A robot's arm swings at the shoulder, and its cable runs through the hollow shaft. If the arm is limp, somebody could wind it round and tear the cable. This part turns with the arm and meets two fixed pins.

Datum is the shaft's axis and the inner face of the belt pulley on it. That face is 85 mm across, with a 30 mm hub standing out of it and six M4 threads on a 68 mm circle. A fixed plate lies 3.65 mm from the face. Two 5 mm steel pins stand out of the plate, 52 mm from the axis, 103.5 degrees to either side of the arm's mid-position. The arm must stop 93 degrees either side of that position.

The worst case is a visitor who pulls the hand with 100 N against the stop, which makes 57 N m at the shaft. Two go into each robot, 120 a year.

There are only 3.65 mm between pulley and plate, so the stop has to be flat, with nothing standing proud. I cut it from 3.04 mm steel sheet, which leaves 0.6 mm, and countersink its three M4 screws.

It is a ring with one finger. The ring, 54 mm inside and 82 mm outside, clears the hub, stays within the pulley's rim and has the screw circle in the middle of its width. The finger reaches 56 mm from the axis, past the pins' centres. Its width follows from the angles: 14 mm makes its flanks touch the pins at 93 degrees each way.

The pull puts 57 / 0.052 = 1.1 kN on the finger, 11 mm outside the ring. That is 12 N m on 99 mm³, or 121 MPa, about half of S235's yield. The laser cuts the whole outline in one pass, and blackening is enough indoors.

CAD program (CadQuery, mm):

```python
"""Stop dog. A ring on the large pulley's inner face, z = 0; its finger, along x, keeps the arm from winding up its cable."""

import cadquery as cq

SHEET = 3.04
CLEAR = {2.5: 2.9, 3: 3.4, 4: 4.5, 5: 5.5, 6: 6.6, 10: 11}
DOG_RING = (54, 82)
DOG_SCREWS = 68
DOG_FINGER = (14, 56)
SUNK_HEAD = 8.96

(inside, outside), (wide, long) = DOG_RING, DOG_FINGER

finger = (
    cq.Workplane("XY")
    .box(long, wide, SHEET, centered=(False, True, False))
    .edges("|Z")
    .fillet(2)
)

result = (
    cq.Workplane("XY")
    .circle(outside / 2)
    .extrude(SHEET)
    .union(finger)
    .faces(">Z")
    .workplane(origin=(0, 0, SHEET))
    .hole(inside)
    # For countersunk screws M4
    .polarArray(DOG_SCREWS / 2, 0, 360, 3)
    .cskHole(CLEAR[4], SUNK_HEAD, 90)
)
```
